- Carries drive from a small gear to the gear on a wheel's axle, in a flat robot gearbox.
- Runs free on a fixed 2 mm steel pin.
- Driver: 10 teeth, module 0.5, 20°, shift +0.5, at 13 mm centres.
- Driven gear: 40 teeth, no shift, at 20.25 mm, 2.8 mm wide.
- Axial room on the pin: 3.75 mm. Measured from its inner end, the driven gear lies at 0.3 to 3.1 mm, and the driver's teeth end at 2.65 mm.
- A fixed 3.85 mm boss stands 13 mm from the pin.
- Tooth load: 19 N for a moment if someone holds the road wheel.
- Grease at assembly, dry rooms.
- 12,000 pieces a year.

With the driver at 13 mm, the count is 2 × 13 / 0.5 − 10 = 42 teeth. A shift of −0.5 balances the driver's +0.5. The tip circle is then 21.5 mm, which passes the fixed boss with 0.3 mm to spare.

The gear is moulded in acetal, which needs no bush on a greased pin. Its teeth are 2.8 mm wide, to match the driven gear. A hub stands 0.5 mm proud on one side, so the length is 3.3 mm and 0.45 mm of end float remains. The longer bore also steadies the rim: 0.1 mm of play over 3.1 mm of guided length lets it cock 0.35 mm at most.

Both faces are sunk 0.4 mm between hub and rim, which brings the web down to 2.0 mm. Three pads in the recess leave a full-height spot for the gate, away from the teeth.

If one tooth takes the 19 N at its tip, its root sees 6 × 19 × 1.0 / (2.35 × 0.80²) = 76 MPa, above acetal's limit of about 65. A held wheel must therefore be tested.

The model, in CadQuery:

```python
"""Idler gear."""

import math
import cadquery as cq

BOSS_D = 4.4
MODULE, PRESSURE_ANGLE, BACKLASH = 0.5, 20, 0.1
SHIFT = 0.5  # minus on this gear, plus on its driver, none on the driven gear
WHEEL_TEETH = 42
WHEEL_TIP_D = MODULE * (WHEEL_TEETH + 2 - 2 * SHIFT)
IDLER_W = 2.8
IDLER_HUB = 0.5
WEB_D = 15.6
WEB_RECESS = 0.4
GATE_CIRCLE = 5.2
GEAR_BORE = 2.1  # greased; on its pin the gear's rim can cock 0.35


def polar(radius, degrees):
    return radius * math.cos(math.radians(degrees)), radius * math.sin(math.radians(degrees))


def gear_outline(teeth, shift, tip_d):
    """Involute teeth with round roots; one tooth lies on +x."""
    alpha = math.radians(PRESSURE_ANGLE)
    pitch = MODULE * teeth / 2
    base, root = pitch * math.cos(alpha), pitch + MODULE * (shift - 1.25)
    tip = tip_d / 2
    thick = MODULE * (math.pi / 2 + 2 * shift * math.tan(alpha)) - BACKLASH / 2

    def half(r):
        roll = math.acos(min(base / r, 1))
        return math.degrees(thick / (2 * pitch) + math.tan(alpha) - alpha - math.tan(roll) + roll)

    foot = root + MODULE / 4
    radii = [foot + (tip - foot) * k / 4 for k in range(5)]
    step = 360 / teeth
    outline = cq.Workplane("XY").moveTo(*polar(foot, -half(foot)))
    for a in [step * k for k in range(teeth)]:
        outline = (
            outline
            .spline([polar(r, a - half(r)) for r in radii[1:]], includeCurrent=True)
            .lineTo(*polar(tip, a + half(tip)))
            .spline([polar(r, a + half(r)) for r in radii[-2::-1]], includeCurrent=True)
            .threePointArc(polar(root, a + step / 2), polar(foot, a + step - half(foot)))
        )
    return outline.close()


def web_recess(z):
    """Sunk into the face at z between hub and rim, less three pads for the gate."""
    return (
        cq.Workplane("XY", origin=(0, 0, z - WEB_RECESS))
        .circle(WEB_D / 2)
        .circle(BOSS_D / 2 + 0.4)
        .polarArray(GATE_CIRCLE, 0, 360, 3)
        .circle(1.2)
        .extrude(2 * WEB_RECESS)
        .faces("|Z")
        .edges()
        .fillet(0.3)
    )


def bore(d, start, end):
    """A through bore along z, with a lead-in at its start, where the pin or shaft enters."""
    return (
        cq.Workplane("XZ")
        .polyline([(0, start), (d / 2 + 0.15, start), (d / 2, start + math.copysign(0.2, end - start)), (d / 2, end), (0, end)])
        .close()
        .revolve(360, (0, 0, 0), (0, 1, 0))
    )


result = (
    gear_outline(WHEEL_TEETH, -SHIFT, WHEEL_TIP_D)
    .extrude(IDLER_W)
    .union(cq.Workplane("XY").circle(BOSS_D / 2).extrude(IDLER_W + IDLER_HUB))
    .cut(web_recess(0))
    .cut(web_recess(IDLER_W))
    .cut(bore(GEAR_BORE, 0, IDLER_W + IDLER_HUB))
)
```
